This part stands on the stove and carries heat up to a thermoelectric module. Datum: stove surface, under the module's centre; y runs to the rear.

- Module: 40 × 40 mm, hot face at z = 48.
- Two M3 clamp screws at (0, ±24), 500 N each, tips at z = 41.8.
- Cold plate: underside at z = 51.5. Its screw heads, 5.6 mm across, reach down to z = 49.1 at (±31.5, ±18). Stay 2.5 mm clear of both.
- Overheat strip: 1 mm thick, 49 mm long, tapering from 14 to 6 mm. An M2 screw at (1, -24.5), 4 mm from its wide front end, enters you by 2.65 mm. There its underside is at z = 0.9; it rises 5° rearwards and must be free to curl down.

The stove reaches 350 °C; we want about 1 K/W between foot and module. The fan weighs 690 g, centre of mass 6 mm forward and 80 mm up, and must stand on a 10° slope. 60,000 a year.

The part must conduct heat, but not too well, so its section sets the resistance. I extrude it in 6063-T6 and saw it 61 mm deep. Two legs, 54 mm long and 2.3 mm thick over their ribs, but 2.2 mm on average with the flutes that the heat must cross, give 0.054 / (200 × 2 × 0.0022 × 0.061) = 1.0 K/W.

They lean together into a neck under the platform's middle. The clamp screws stand over that neck, so they get more than 5 mm of thread where the platform alone has 4.5. The 51 mm wide platform stays 3 mm from the cold metal. A 0.5 mm deep, 40.6 mm square recess locates the module; its corners are relieved with a 10 mm cutter.

The foot is 120 mm wide. Its half depth of 30.5 mm gives atan(24 / 80) = 17° before it tips forwards. A solid ridge along the foot, its top 7 mm above the stove, makes room for the strip's milled pocket, which slopes 5° and has 0.2 mm of play all round, so it also stops the strip turning. The M2 thread above it is blind.

CAD program (FreeCAD, mm):

```python
"""Base."""

import FreeCAD as App
import Part
from FreeCAD import Vector

M3 = 3
RIB_R, RIB_DEEP, ROOT_R = 0.6, 0.35, 1  # flutes between the cooling ribs; corners of the profiles
FOOT_W, FOOT_T, BASE_DEPTH, BASE_H, BASE_RIB_PITCH = 120, 2.5, 61, 48, 2.3
LEG_FOOT_X, LEG_TOP_X, LEG_W, APEX_Z = 37.5, 3.2, 3, 43.5
PLATFORM_W, PLATFORM_T, CHANNEL_W, CHANNEL_H = 51, 4, 17, 7
GROOVE_W, GROOVE_H = 11, 0.8
STRIP_W, STRIP_T, STRIP_R, STRIP_TAIL, STRIP_REACH = 14, 1, 3, 4, 45
STRIP_KEY = 1
STRIP_Y, STRIP_Z, STRIP_SLOPE, POCKET_PLAY = -24.5, 0.9, 5, 0.2
STRIP_SCREW_D = 2
STRIP_THREAD_L, STRIP_DRILL, STRIP_DRILL_L = 3.8, 1.6, 4.4  # tapped three pitches past the screw's tip
STRIP_CORNERS = [(STRIP_R - STRIP_W / 2, STRIP_R - STRIP_TAIL), (STRIP_W / 2 - STRIP_R, STRIP_R - STRIP_TAIL), (0, STRIP_REACH - STRIP_R)]
STRIP_AT = App.Placement(Vector(0, STRIP_Y, STRIP_Z), App.Rotation(Vector(1, 0, 0), STRIP_SLOPE))
SEAT_W, SEAT_H, RELIEF_D, RELIEF_X = 40.6, 0.5, 10, 17  # recess in the platform that locates the module, with relieved corners
CLAMP_Y = 24


def flutes(start, end, pitch):
    """Centres of the flutes along a path with the metal on its left, and their mirror images."""
    path = end - start
    count = int(path.Length / pitch)
    steps = [(i + 0.5) / count for i in range(count)]
    out = Vector(path.z, 0, -path.x).normalize() * (RIB_R - RIB_DEEP)
    spots = [start + path * s + out for s in steps]
    return [(side * p.x, p.z) for p in spots for side in (-1, 1)]


def profile(points):
    """Prism over the whole depth of the base, from the (x, z) corners of its section."""
    corners = [Vector(x, -BASE_DEPTH / 2, z) for x, z in points]
    return Part.Face(Part.makePolygon(corners + corners[:1])).extrude(Vector(0, BASE_DEPTH, 0))


def base_body():
    under = BASE_H - PLATFORM_T
    half = BASE_DEPTH / 2
    leg_foot, leg_top = Vector(LEG_FOOT_X, 0, FOOT_T), Vector(LEG_TOP_X, 0, under)
    toe_tip, toe_root = Vector(FOOT_W / 2 - ROOT_R, 0, FOOT_T), Vector(LEG_FOOT_X + 0.5, 0, FOOT_T)
    low = LEG_FOOT_X - LEG_W
    high = LEG_FOOT_X + (LEG_TOP_X - LEG_FOOT_X) * (APEX_Z - FOOT_T) / (under - FOOT_T) - LEG_W
    channel_top = CHANNEL_W / 2 - (CHANNEL_H - FOOT_T)

    foot = Part.makeBox(FOOT_W, BASE_DEPTH, FOOT_T, Vector(-FOOT_W / 2, -half, 0))
    body = foot.makeFillet(ROOT_R, [e for e in foot.Edges if e.BoundBox.YLength > half])
    # legs
    body = body.fuse(profile([(-LEG_FOOT_X, FOOT_T), (LEG_FOOT_X, FOOT_T), (LEG_TOP_X, under), (-LEG_TOP_X, under)]))
    body = body.cut(profile([(-low, FOOT_T), (low, FOOT_T), (high, APEX_Z), (-high, APEX_Z)]))
    # platform
    body = body.fuse(Part.makeBox(PLATFORM_W, BASE_DEPTH, PLATFORM_T + SEAT_H, Vector(-PLATFORM_W / 2, -half, under)))
    # solid ridge for the strip's pocket, and groove under it
    body = body.fuse(profile([(-CHANNEL_W / 2, FOOT_T), (CHANNEL_W / 2, FOOT_T), (channel_top, CHANNEL_H), (-channel_top, CHANNEL_H)]))
    body = body.cut(Part.makeBox(GROOVE_W, BASE_DEPTH, 2 * GROOVE_H, Vector(-GROOVE_W / 2, -half, -GROOVE_H)))
    body = body.removeSplitter()
    # cooling ribs
    spots = flutes(leg_foot, leg_top, BASE_RIB_PITCH) + flutes(toe_tip, toe_root, BASE_RIB_PITCH)
    return body.cut([Part.makeCylinder(RIB_R, BASE_DEPTH, Vector(x, -half, z), Vector(0, 1, 0)) for x, z in spots])


def strip_outline(play=0):
    """A taper with round corners, wide at the root where it is bent most."""
    corners = [Vector(x, y, 0) for x, y in STRIP_CORNERS]
    return Part.Face(Part.makePolygon(corners + corners[:1])).makeOffset2D(STRIP_R + play)


seat = Part.makeBox(SEAT_W, SEAT_W, SEAT_H, Vector(-SEAT_W / 2, -SEAT_W / 2, BASE_H)).multiFuse(
    [
        Part.makeCylinder(RELIEF_D / 2, SEAT_H, Vector(x, y, BASE_H))
        for x in (-RELIEF_X, RELIEF_X)
        for y in (-RELIEF_X, RELIEF_X)
    ]
)
clamp_holes = [
    Part.makeCylinder(M3 / 2, 2 * (PLATFORM_T + 3), Vector(0, y, BASE_H - PLATFORM_T - 3))
    for y in (-CLAMP_Y, CLAMP_Y)
]

roof = STRIP_AT * App.Placement(Vector(0, 0, STRIP_T), App.Rotation())
pocket = strip_outline(POCKET_PLAY).extrude(Vector(0, 0, -CHANNEL_H))
thread = Part.makeCylinder(STRIP_SCREW_D / 2, STRIP_THREAD_L, Vector(STRIP_KEY, 0, 0))
drill = Part.makeCylinder(STRIP_DRILL / 2, STRIP_DRILL_L, Vector(STRIP_KEY, 0, 0))
for tool in (pocket, thread, drill):
    tool.Placement = roof

result = base_body().cut(seat).cut(clamp_holes).cut(pocket).cut(thread).cut(drill).removeSplitter()
Part.show(result)
```
